- Job: grip smooth, airtight plastic panels for a robot, by vacuum at -0.6 bar, and let go when vented.
- Datum: the holder's flat seat, facing down, 20 to 27 mm across.
- On the seat's axis, a hollow M8 screw holds the part and draws the air. Its head, up to 18 mm across and 3.5 mm high, stops 6.3 mm below the seat. This joint must be airtight.
- The panel meets the free part at most 17 mm below the seat, then comes at least 3 mm closer under 10 N or less. It must never touch the screw.
- Landing spot: 60 mm across, spread included.
- Pull: 101 N, safety factor included.
- Panels reach 160 °C and must not be marked dark.
- Mass: 10 g at most.
- 50,000 a year, with tooling paid off in the first year.

The pull sets the lip: 101 N at 0.06 MPa needs a circle of just over 46 mm, so I use 50 mm, which gives 118 N in theory.

Heat at 160 °C rules out nitrile. The part is unpigmented silicone, compression moulded between two turned plates, a cheap tool to pay off in a year.

- **Seat:** a 7 mm web, squeezed to 6.3 mm by the screw, makes the seal. The hole is a plain 8 mm.
- **Recess:** 20 mm across and 4 mm deep. The tightened head ends 9.8 mm below the seat and the flat ring around it lies at 11 mm, leaving the rubber up to 1.2 mm to give.
- **Skirt:** it tapers from about 1.9 to 0.8 mm, so it settles lightly, and gives 4 mm of stroke before the ring lands. Free height is 15 mm.
- **Lip:** a blunt 0.6 mm rim resists tearing and keeps the mould's parting line off the sealing face.

Nothing is undercut, so the mould opens straight.

The model, in CadQuery:

```python
"""Suction cup, standing on its lip at z = 0; the holder's seat is at z = HEIGHT."""

from math import radians, tan
import cadquery as cq

LIP_D = 50
HEIGHT = 15
HUB_D = 27
HUB_ROUND = 2
FLARE_R = 6  # hollow blend from the hub into the skirt
SKIRT_ANGLE = 35  # back of the skirt, from the lip plane
RIM_HEIGHT = 0.6  # blunt edge of the lip
LAND_WIDTH = 0.5  # sealing band of the lip
STROKE = 4  # lip plane to the flat ring, which lands on the work
RING_D = 33.5
HOLE_D = 8
WEB = 7  # seals when the screw's head and the holder squeeze it to 6.3
RECESS_D = 20
RECESS_ROUND = 1
MOUTH_ROUND = 0.5
HOLE_LEAD_IN = 0.5  # round that leads the screw into the hole
SHOULDER_Z = HEIGHT - WEB
NECK_Z = RIM_HEIGHT + (LIP_D - HUB_D) / 2 * tan(radians(SKIRT_ANGLE))


def circle_at(part, diameter, z):
    """The round edge of that diameter at that height."""
    return part.edges("%CIRCLE").filter(
        lambda edge: abs(edge.radius() - diameter / 2) < 1e-3 and abs(edge.Center().z - z) < 1e-3
    )


# Hub and skirt, hollow from the lip up to the flat ring
cup = (
    cq.Workplane("XZ")
    .polyline(
        [
            (0, STROKE),
            (RING_D / 2, STROKE),
            (LIP_D / 2 - LAND_WIDTH, 0),
            (LIP_D / 2, 0),
            (LIP_D / 2, RIM_HEIGHT),
            (HUB_D / 2, NECK_Z),
            (HUB_D / 2, HEIGHT),
            (0, HEIGHT),
        ]
    )
    .close()
    .revolve(360, (0, 0), (0, 1))
)
cup = circle_at(cup, HUB_D, NECK_Z).fillet(FLARE_R)
cup = circle_at(cup, HUB_D, HEIGHT).fillet(HUB_ROUND)

# Vacuum passage and recess, from the flat ring up
ring_plane = cq.Workplane("XY", origin=(0, 0, STROKE))
cup = cup.cut(ring_plane.circle(RECESS_D / 2).extrude(SHOULDER_Z - STROKE))
cup = cup.cut(cq.Workplane("XY").circle(HOLE_D / 2).extrude(HEIGHT + 1))
cup = circle_at(cup, RECESS_D, SHOULDER_Z).fillet(RECESS_ROUND)
cup = circle_at(cup, RECESS_D, STROKE).fillet(MOUTH_ROUND)
cup = circle_at(cup, HOLE_D, SHOULDER_Z).fillet(HOLE_LEAD_IN)

result = cup
```
